Behind the ventilated front of a server's drive tray, a 0.2 mm steel shield needs something firm at its back that lets 0.6 l/s of air through. Heights count from the tray's underside, widths from its middle and depths back from the shield. Two rail feet, 3 mm deep and 3.5 to 21.5 mm high, end 45.5 mm out; their front faces are stepped back 1.2 mm as far as 47.5 mm, over the top and bottom 4.7 mm. Two steel tabs, 9.6 mm wide and centred 37 mm out, come forward at a height of 5.5 mm and need support there. Two 2.2 mm screws pass forward through this piece and the shield, 8.7 mm right of the middle, at heights of 5.9 and 19.1 mm; there is 7 mm of depth before the drive, and 200,000 pieces are needed a year.

To pass air and still back the shield, the piece is a flat frame, 3 thick, with two windows 14.8 high. I mould it in PA6-GF30 V0 in a simple two-plate mould.

The sill's top lies at 5.5, where the steel tabs rest on it. Between the tabs it runs 3 mm further back, which stiffens the long thin bar. A post 5.5 wide ties sill and lintel together near the middle. It is 5.3 deep, and a groove from the front cores it so that its walls stay even. The screws pass through ears beside the post, with 2.5 holes.

At each end, two tongues 1.2 thick and 2 long lie in the steps of the rails' feet. Once the front is screwed to the feet, they are trapped between foot and shield, so the ends need no screws of their own.

The model, in OpenSCAD:

```openscad
// Window frame. y = 0 is the drive's connector end; the shield lies on the frame's front, at y = 154.8.

$fn = 96;
eps = 0.01;

DRAFT = 1;
TAB_X = 37;
TAB_W = 9.6;
RAIL_LOW = 3.5;
RAIL_TOP = 21.5;
RAIL_MID = (RAIL_LOW + RAIL_TOP) / 2;
FRAME_FRONT = 154.8;
FRAME_T = 3;
FRAME_BACK = FRAME_FRONT - FRAME_T;
// the frame's tongues lap over the feet's stepped front faces
FOOT_X = 45.5;
TONGUE_L = 2;
TONGUE_T = 1.2;
TONGUE_H = 4.5;
FIT = 0.2;
WINDOW_X = 44.2;
SILL_Z = 5.5;
LINTEL_Z = 20.3;
SILL_Y = 148.8;
POST_XS = [0.5, 6];
POST_Y = 149.5;
SCREW_HOLE = 2.5;
SCREW_EAR = 6;
SCREW_UP = 6.6;
POST_SCREW_X = 8.7;
POST_SCREWS = [[POST_SCREW_X, RAIL_MID + SCREW_UP], [POST_SCREW_X, RAIL_MID - SCREW_UP]];

half = FOOT_X - FIT;
sill_x = TAB_X - TAB_W / 2 - 0.7;
frame_ys = [FRAME_FRONT, FRAME_BACK];
through_ys = [FRAME_FRONT + eps, FRAME_BACK - eps];

function around(middle, width) = [middle - width / 2, middle + width / 2];

// A block between two x, two y and two z; with taper, its sides draw in from the first y to the second.
// With root, it also runs straight on past the first y by that much.
module block(xs, ys, zs, taper = 0, radius = 0, root = 0) {
    w = abs(xs[1] - xs[0]);
    h = abs(zs[1] - zs[0]);
    depth = ys[0] - ys[1];
    draw_in = 2 * depth * tan(taper);

    module profile() {
        if (radius > 0)
            offset(r = radius) square([w - 2 * radius, h - 2 * radius], center = true);
        else
            square([w, h], center = true);
    }

    translate([(xs[0] + xs[1]) / 2, ys[0], (zs[0] + zs[1]) / 2])
        rotate([90, 0, 0])
            hull() {
                linear_extrude(height = depth, scale = [(w - draw_in) / w, (h - draw_in) / h])
                    profile();
                if (root > 0)
                    translate([0, 0, -root])
                        linear_extrude(height = root) profile();
            }
}

module window_frame() {
    difference() {
        union() {
            difference() {
                block([-half, half], frame_ys, [RAIL_LOW, RAIL_TOP]);
                for (xs = [[-WINDOW_X, POST_XS[0]], [POST_XS[1], WINDOW_X]])
                    block(xs, through_ys, [SILL_Z, LINTEL_Z], radius = 0.8);
            }
            for (p = POST_SCREWS)
                block(around(p[0] - 1, SCREW_EAR + 2), frame_ys,
                      around(p[1], 2 * (RAIL_MID - SCREW_UP - RAIL_LOW)), radius = 2);
            for (zs = [[RAIL_LOW, RAIL_LOW + TONGUE_H], [RAIL_TOP - TONGUE_H, RAIL_TOP]])
                for (s = [-1, 1])
                    block([s * (half - eps), s * (half + TONGUE_L)],
                          [FRAME_FRONT, FRAME_FRONT - TONGUE_T], zs);

            // the post, cored from the front, and the sill between the steel tabs
            block(POST_XS, [FRAME_BACK, POST_Y], [RAIL_LOW, RAIL_TOP], DRAFT, root = eps);
            for (xs = [[-sill_x, POST_XS[1] - 1], [POST_SCREW_X + SCREW_EAR / 2, sill_x]])
                block(xs, [FRAME_BACK, SILL_Y], [RAIL_LOW, SILL_Z], DRAFT, root = eps);
        }

        // screw holes
        for (p = POST_SCREWS)
            translate([p[0], FRAME_FRONT + eps, p[1]])
                rotate([90, 0, 0])
                    cylinder(h = FRAME_T + 2 * eps, d = SCREW_HOLE);

        // the post's core
        block(around((POST_XS[0] + POST_XS[1]) / 2, 2.2), [FRAME_FRONT, FRAME_BACK - 0.6],
              [SILL_Z, LINTEL_Z - 0.8], DRAFT, root = eps);
    }
}

window_frame();
```
